- Connects a removable wire drum to the motor that holds the wire back.
- Datum: the end face of the motor's bell. It has a centring spigot 8 mm across and 1.5 mm high, and four M3 threads on a 19 mm circle.
- The drum is 16 mm wide. Its back has a 9.3 mm bore, 3 mm deep, and four pockets, 6 mm across and 3 mm deep, on a 19 mm circle.
- An M6 stud on the axis carries the nut that clamps the drum. The stud is unscrewed at every drum change.
- An upright stands 25 mm from the datum. With nut and stud out, the drum must come off forward and then lift past the upright.
- Torque: 0.18 N m peak, in both directions, and not through the nut.
- 20 a year.

The M6 thread is used at every drum change, so I choose stainless steel, turned from bar.

A 26 mm flange, 5 mm thick, takes four 3.4 mm holes on the 19 mm circle. The heads of the screws in them stand proud and enter the drum's pockets. They carry the torque: 180 N mm shared by four heads at 9.5 mm radius is 4.7 N each. The nut only clamps.

The upright decides the spigot. From 25 mm, the flange takes 5 and the drum 16, which leaves 4 mm to slide the drum off. The spigot is therefore only 3 mm long, at 9 mm diameter.

In the back, a recess 8.1 mm across and 2 mm deep centres the arbor on the motor. The M6 thread runs from there to the front, 6 mm long, with 1.5 mm of wall round it in the spigot.

The model, in FreeCAD:

```python
"""Drum arbor. Its spigot is short, so that the drum comes off beside the rear upright."""

import math
import FreeCAD as App
import Part
from FreeCAD import Vector

CLEAR = {2: 2.4, 3: 3.4, 4: 4.5, 5: 5.5, 8: 9}  # clearance holes by thread
LEAD_IN = 0.4
BELL_PCD4 = 19
RECESS_D, RECESS_H = 8.1, 2  # takes the bell's spigot
ARBOR_FLANGE, ARBOR_T, ARBOR_D, ARBOR_L = 26, 5, 9, 8
STUD_D = 6


def ring(diameter, count, start=0):
    return [(diameter / 2 * math.cos(a), diameter / 2 * math.sin(a)) for a in (math.radians(start + 360 * k / count) for k in range(count))]


BELL_HOLES4 = ring(BELL_PCD4, 4, 45)

arbor = Part.makeCylinder(ARBOR_FLANGE / 2, ARBOR_T)
arbor = arbor.fuse(Part.makeCylinder(ARBOR_D / 2, ARBOR_L)).removeSplitter()
top_edges = [e for e in arbor.Edges if abs(e.CenterOfMass.z - ARBOR_L) < 1e-4]
arbor = arbor.makeChamfer(LEAD_IN, top_edges)
arbor = arbor.cut(Part.makeCylinder(STUD_D / 2, ARBOR_L))
arbor = arbor.cut(Part.makeCylinder(RECESS_D / 2, RECESS_H))
for x, y in BELL_HOLES4:
    arbor = arbor.cut(Part.makeCylinder(CLEAR[3] / 2, ARBOR_T, Vector(x, y, 0)))

result = arbor
Part.show(result)
```
